Each amplifier board takes up to 25 A at 48 V from a copper bar that runs 28 mm above its top face, and this part joins the two. The board is 1.6 mm thick with a plated 4.2 mm hole, over a relief 12 mm wide and 3 mm deep in the metal below; the bar is 3 mm thick with a 4.5 mm hole on the same axis, and it must come off for service without straining the joint at the board. A slot in the board leaves 6.5 mm of room around the axis, and 6,000 parts are needed a year.

The risk is the torque at the top: tightening or undoing the bar would twist the solder joint. I therefore make the post from hexagon bar, 10 mm across flats, so that a spanner can hold it. Its corners reach 5.8 mm from the axis, inside the 6.5 mm allowed.

Free-cutting brass turns quickly from bar, solders well and conducts enough. The hexagon carries 25 A at 0.3 A/mm². The pin, 4 mm in diameter, carries it at 2 A/mm². Silver plating keeps both contact faces good.

The pin is 2.5 mm long. It comes 0.9 mm through the board for the solder fillet and stays 2.1 mm clear of the relief's floor. The hexagon's shoulder sits on the board and sets the 28 mm height. The top is tapped M4, 9 mm deep, so an ordinary short screw can't bottom.

The part in build123d (millimetres):

```python
"""Supply post."""

from functools import cache
from build123d import *

PORT_THREAD = 16
POST_HEX = 10
POST_H = 28
POST_PIN = (4, 2.5)


def turned(*profile, mode=Mode.ADD):
    """A closed profile of (diameter, z), revolved about z."""
    with BuildSketch(Plane.XZ) as section:
        Polygon(*[(d / 2, z) for d, z in profile], align=None)
    revolve(section.sketch, Axis.Z, mode=mode)


TAP_DRILL, TAP_RUNOUT = {3: 2.5, 4: 3.3, 5: 4.2, 6: 5, PORT_THREAD: 14.5}, 3


def tapped(places, d, depth):
    """Blind threads, with the tap drill's run-out and point below them."""
    core, end = TAP_DRILL[d], depth + TAP_RUNOUT
    with BuildPart() as tool:
        turned((0, 0), (d, 0), (d, -depth), (core, -depth), (core, -end), (0, -end - 0.3 * core))
    with Locations(*places):
        add(tool.part, mode=Mode.SUBTRACT)


@cache
def make_supply_post():
    pin, length = POST_PIN
    with BuildPart() as post:
        turned((0, -length), (pin, -length), (pin, 0), (0, 0))
        hexagon(POST_HEX, 0, POST_H)
        tapped([Pos(0, 0, POST_H)], 4, 9)
    return post.part


def hexagon(across, start, end, mode=Mode.ADD):
    with BuildSketch(Plane.XY.offset(start)) as outline:
        RegularPolygon(across / 2, 6, major_radius=False)
    extrude(outline.sketch, end - start, mode=mode)


result = make_supply_post()
```
